We need the sliding block of a belt axis. Datum: midway between its two guide rods, and the middle of its length.

The rods are 14 mm, at z = ±25, and run in pressed-in bushes 16 x 15, two on each rod. The end housings reach z = ±39 and stand on the bed; the block must clear the bed, and its load must clear the housings. The housings are 399 mm apart. Stroke is 300, and covers with buffers take 7 mm at each end. The covers' 3.1 mm stems sit at y = 10.5, z = -14 and y = -10.5, z = 14.

The belt runs at z = ±9.2. Two clamps, 16.4 wide, fill z = -5.8 to 13.2; M5 set screws reach them from -y at x = 9, z = -4 and x = -25, z = 0. Tooling, 6 kg with its centre 40 mm off the face, bolts to the top or the -y side with two M5, 30 apart, in 7 mm sleeves. The housings are 35 mm wide. The motor sits on the -y side of the one at the -x end, and from y = -31 outward it reaches 9.2 mm past that housing toward the block. Width limit 40 mm. 1,500 a year.

A 6 kg load on the side tries to turn the block at every start and stop, so the bushes should stand well apart. At 68 mm long their centres are 52 mm apart, and the stroke still has 17 mm to spare.

Bores and belt chamber run straight through, so I cut the block from an extruded 35 x 78 section in 6063. Each rod bore is machined to 16 mm over the full length, which puts both its bushes on one line. The bores lie 1 mm below the section's own raw ones. That lifts the block: 1 mm clear of the bed, and 1 mm above the housings for the load. This helps a load on top only. The block's side is flush with the housings, and at the -x stop its end stands 7 mm from the housing, where the motor reaches 9.2 mm: side tooling as long as the block would run 2.2 mm into the motor. I therefore ask the tooling's designer to end side tooling 5 mm short of the block's -x end, which leaves 2.8 mm to the motor, and not to let it reach past the other end.

On top and side there are 7 mm centring seats, 1.6 deep, with M5 below. On top only 7 mm of metal lies over the bore, so longer screws would come through toward the rod. The side threads and the two set-screw threads open into the 17 x 25 chamber, through nearly 9 mm of wall.

The model, in build123d:

```python
"""Carriage. x from its end toward the motor, heights from its own underside, which stands CARRIAGE_UP above the housings'.

The brief's datum lies at x = 34, z = 38. Heights in ROD_Z, LOCK_A and LOCK_B count from the housings' underside.
Tooling on the side keeps between x = 5 and x = 68, clear of the motor and the housings.
"""

from build123d import *

WIDTH, HEIGHT = 35, 78            # the profile that housings and carriage are cut from
MID = HEIGHT / 2                  # height of pulleys and motor
CARRIAGE_L = 68
CARRIAGE_UP = 1                   # carriage above the housings, clear of the bed below and of the load above
MOUTH, LIP, SLOT_W, SLOT_D, SLOT_FLOOR = 3.2, 1.2, 7, 4.2, 3
SIDE_SLOTS = (7, 19)              # from the underside, and again from the top
TOP_SLOTS = 10                    # either side of the middle
BAND_W, BAND_D = 13, 0.3          # shallow band along the sides
CHAMBER_W, CHAMBER_H = 17, 25
CHAMBER_TOP, CHAMBER_SIDE = 13, 16   # its flats between the bevelled corners
WALL = (WIDTH - CHAMBER_W) / 2    # beside the chamber
RAW_BORE = 13                     # extruded, bored later to the rod or the bush
ROD_PITCH = 50
ROD_Z = (MID - ROD_PITCH / 2, MID + ROD_PITCH / 2)
BUSH_D = 16
BUFFER_Y, BUFFER_Z = 10.5, 14     # buffers at two opposite corners, from the middle
PORT_D, PORT_L = 3, 7.5
MOUNT_PITCH, CENTRING_D, CENTRING_T = 30, 7, 1.6
LOCK_A, LOCK_B = (9, 35), (-25, MID)   # set screws: along the carriage from its middle, and height


def slot(across, edge, inward):
    """The outline of one T-slot: its middle along the edge, the edge, and the way in."""
    half = [(-MOUTH / 2, 0), (-MOUTH / 2, LIP), (-SLOT_W / 2, LIP), (-SLOT_FLOOR / 2, SLOT_D)]
    return [(across + a, edge + inward * d) for a, d in half + [(-a, d) for a, d in reversed(half)]]


def profile_outline():
    """Outline of the profile, seen along the axis: (y, z)."""
    w = WIDTH / 2
    side = []
    for z in SIDE_SLOTS:
        side += slot(z, w, -1)
    side += [(MID - BAND_W / 2, w), (MID - BAND_W / 2, w - BAND_D), (MID + BAND_W / 2, w - BAND_D), (MID + BAND_W / 2, w)]
    for z in reversed(SIDE_SLOTS):
        side += slot(HEIGHT - z, w, -1)
    right = [(y, z) for z, y in side]
    top = [(-y, z) for y, z in slot(-TOP_SLOTS, HEIGHT, -1) + slot(TOP_SLOTS, HEIGHT, -1)]
    half = [(w, 0)] + right + [(w, HEIGHT)] + top
    return half + [(-y, HEIGHT - z) for y, z in half]


def chamber_outline():
    w, h, t, s = CHAMBER_W / 2, CHAMBER_H / 2, CHAMBER_TOP / 2, CHAMBER_SIDE / 2
    quarter = [(w, -s), (w, s), (t, h), (-t, h), (-w, s), (-w, -s), (-t, -h), (t, -h)]
    return [(y, MID + z) for y, z in quarter]


def profile(length):
    with BuildSketch(Plane.YZ) as s:
        Polygon(*profile_outline(), align=None)
        Polygon(*chamber_outline(), align=None, mode=Mode.SUBTRACT)
        with Locations(*[(0, z) for z in ROD_Z]):
            Circle(RAW_BORE / 2, mode=Mode.SUBTRACT)
    return extrude(s.sketch, length)


def buffer_ports(length, middle):
    """Holes for the buffers' stems in both ends, about the axis' middle."""
    for x, way in ((0, 1), (length, -1)):
        for side in (-1, 1):
            with Locations(Plane((x, side * BUFFER_Y, middle - side * BUFFER_Z), z_dir=(way, 0, 0))):
                Cylinder(PORT_D / 2, PORT_L, align=(Align.CENTER, Align.CENTER, Align.MIN), mode=Mode.SUBTRACT)


def across(x, y, z=MID):
    """A plane at a side wall whose z looks toward +y."""
    return Plane((x, y, z), x_dir=(1, 0, 0), z_dir=(0, 1, 0))


IN = (Align.CENTER, Align.CENTER, Align.MIN)

middle = CARRIAGE_L / 2
with BuildPart() as p:
    add(profile(CARRIAGE_L))
    with Locations(*[Plane((0, 0, z - CARRIAGE_UP), x_dir=(0, 1, 0), z_dir=(1, 0, 0)) for z in ROD_Z]):
        Cylinder(BUSH_D / 2, CARRIAGE_L, align=IN, mode=Mode.SUBTRACT)
    buffer_ports(CARRIAGE_L, MID - CARRIAGE_UP)
    for x in (middle - MOUNT_PITCH / 2, middle + MOUNT_PITCH / 2):
        for place in (Plane((x, 0, HEIGHT), z_dir=(0, 0, -1)), across(x, -WIDTH / 2)):
            with Locations(place):
                Cylinder(CENTRING_D / 2, CENTRING_T, align=IN, mode=Mode.SUBTRACT)
                Cylinder(2.5, WALL, align=IN, mode=Mode.SUBTRACT)   # M5, open into bore and chamber
    with Locations(*[across(middle + x, -WIDTH / 2, z - CARRIAGE_UP) for x, z in (LOCK_A, LOCK_B)]):
        Cylinder(2.5, WALL, align=IN, mode=Mode.SUBTRACT)

result = p.part
```
